- This part is the air muscle on the back of a therapy glove's thumb. Growing longer, it curls the thumb; shrinking, it opens it.
- Datum: base end of the flexible carrier that holds it, on the common axis.
- Carrier: 12.1 mm bores from 0 to 15 mm, then four ribs 6.5 mm long, the first at 27.5 mm and the rest every 19 mm, then a tip cap from 103.5 mm. Between them it is open, except for a strip whose top is 9.84 mm below the axis. The strip bends about a line 11 mm below the axis.
- End fittings: ABS spigots 10.15 mm across, cemented in. Their flanges leave 1.5 to 114.5 mm for this part.
- Pressure: +120 to -80 kPa.
- At 100 kPa and full curl, at least 0.05 N m must remain for the load.
- Range: 16 degrees back to 86 degrees of curl, about 90,000 cycles a year.
- Quantity: 20,000 a year.

Folds can only work in the five open lengths of 12.5 mm, so I put four in each and leave plain 12 mm necks under the ribs and caps. The ribs then hold the bellows against buckling.

The folds are 19.5 mm across, which clears the strip by about 0.1 mm. With a mean inside radius of 7.5 mm, 100 kPa pushes with 17.7 N, or 0.19 N m at 11 mm. If the groups share the bending evenly, I estimate that the folds take no more than 0.02 N m of it at full curl, which leaves over three times what is asked; a test must confirm it.

At 86 degrees, shared evenly, each group grows by 3.3 mm on the axis. Flanks of 0.35 to 0.45 mm, a little thicker next to the necks, open to give that, between rounded crests and roots. The necks are 1.7 mm thick and start to thin 1.25 mm before the folds: the full wall, carried round the corner, would nearly close the end folds inside.

Blow moulding makes this hollow, undercut shape in one piece, and it decides the walls. The crests stretch most and come out thinnest, so they are 0.35 mm thick; crests of 1.25 mm, three times the flanks, can't be blown. A tube that leaves 0.9 mm at the necks has enough for less than 0.25 mm in the folds; one that leaves 1.7 mm has enough for about 0.4 mm. The necks' bore is then 8.6 mm, so I ask the designer of the end fittings for spigots of 8.55 mm instead of 10.15 mm. Plasticised PVC is soft enough to fold and can be solvent-cemented to ABS. Fatigue in the thin flanks and crests is the open question.

The part in build123d (millimetres):

```python
"""Thumb bellows. X runs from the carrier's base end toward the tip. The origin is on the underside of the carrier's strip, 12 mm below the common axis."""

import functools
import math
from build123d import *

CAP, GAP, RIB = 15, 12.5, 6.5  # along the strip: end cap, fold group, rib
STRIP = 2
AXIS_H = 12
CAP_WALL = 2.5
TIP_FLANGE = 1.5
CREST_D, NECK_D, FOLDS, CREST_R, GROOVE_R = 19.5, 12, 4, 0.6, 0.4
FOLD_WALL, NECK_WALL, CREST_WALL, CREST_INSIDE_R, MOUTH_AT = 0.45, 1.7, 0.35, 0.25, 1.5  # as blown: thickest at the necks, thinnest at the crests
BENDS = {
    "Index": (0, 0, 0, 7, 15, 12, 4),
    "Long": (0, 0, 0, 13, 20, 16, 11),  # middle and ring finger
    "Little": (0, 0, 14, 18, 14),
    "Thumb": (0, 0, 0, 0, 0),
}


def length(bends):
    return 2 * CAP + len(bends) * GAP + (len(bends) - 1) * RIB


def group_start(k):
    return CAP + k * (GAP + RIB)


def spine(bends, s):
    """The frame on the strip's underside, s along it: X toward the tip, Z through the ribs. The middle of the strip keeps its length."""
    frame, done = Location(), 0
    for k, angle in enumerate(bends):
        run = min(s - group_start(k), GAP)
        if angle and run > 0:
            drop = GAP / math.radians(angle) - STRIP / 2
            frame *= Pos(group_start(k) - done, 0, -drop) * Rot(0, angle * run / GAP, 0) * Pos(0, 0, drop)
            done = group_start(k) + run
    return frame * Pos(s - done, 0, 0)


def spot(frame, x=0, y=0, z=0):
    return (frame * Pos(x, y, z)).position


def across(frame):
    """The plane square to a frame's X."""
    return Plane(frame * Plane.YZ.location)


def fold_turns(bends, inside, over):
    """The turns of a bellows' outline, each the centre of an arc (along the strip, from the axis) and its radius, which is negative in a groove."""
    fold, neck, top, top_r = (FOLD_WALL, NECK_WALL, CREST_WALL, CREST_INSIDE_R) if inside else (0, 0, 0, CREST_R)
    crest, groove, pitch = CREST_D / 2 - top - top_r, NECK_D / 2 + GROOVE_R, GAP / FOLDS
    thin = neck - fold  # so far before the folds, a neck's wall starts to thin
    turns = [(MOUTH_AT - over, NECK_D / 2 - neck, 0)]
    for start in map(group_start, range(len(bends))):
        turns += [(start - thin, groove, -GROOVE_R - neck)]
        for i in range(1, FOLDS + 1):
            turns += [(start + (i - 0.5) * pitch, crest, top_r), (start + i * pitch, groove, -GROOVE_R - fold)]
        turns[-1] = (start + GAP + thin, groove, -GROOVE_R - neck)
    return turns + [(length(bends) - CAP_WALL - TIP_FLANGE + over, NECK_D / 2 - neck, 0)]


def bellows_form(bends, inside, over=0):
    """The outside or the inside of a bellows, so far over its ends. Each turn is revolved where the strip carries it; flanks and necks span from turn to turn."""
    turns, spans = fold_turns(bends, inside, over), []
    for (s0, r0, a), (s1, r1, b) in zip(turns, turns[1:]):
        slope = math.atan2(r1 - r0, s1 - s0) + math.asin((b - a) / math.hypot(s1 - s0, r1 - r0))
        spans.append(Vector(-math.sin(slope), math.cos(slope)))
    frames = [spine(bends, s) * Pos(0, 0, AXIS_H) for s, _, _ in turns]

    def on(k, side):
        return spot(frames[k], *(Vector(0, turns[k][1]) + side * turns[k][2]))

    def round_axis(k, edge):
        return Face.revolve(edge, 360, Axis(spot(frames[k]), spot(frames[k], 1) - spot(frames[k])))

    def ring(k, side):
        return Edge.make_circle(turns[k][1] + side.Y * turns[k][2], across(frames[k] * Pos(side.X * turns[k][2], 0, 0)))

    faces = [Face(Wire(ring(k, spans[k]))) for k in (0, -1)]
    for k, side in enumerate(spans):
        in_line = (frames[k].inverse() * frames[k + 1]).position.cross(Vector(1, 0, 0)).length < 1e-6
        faces.append(round_axis(k, Edge.make_line(on(k, side), on(k + 1, side))) if in_line else Face.make_surface_from_curves(ring(k, side), ring(k + 1, side)))
        if k:
            faces.append(round_axis(k, Edge.make_three_point_arc(on(k, spans[k - 1]), on(k, (spans[k - 1] + side).normalized()), on(k, side))))
    return Solid(Shell(faces)).fix()


@functools.cache
def bellows(bends):
    """One blown tube: groups of rounded folds, and a thicker neck under each rib and cap."""
    with BuildPart() as part:
        add(bellows_form(bends, False))
        add(bellows_form(bends, True, 1), mode=Mode.SUBTRACT)
    return part.part


result = bellows(BENDS['Thumb'])
```
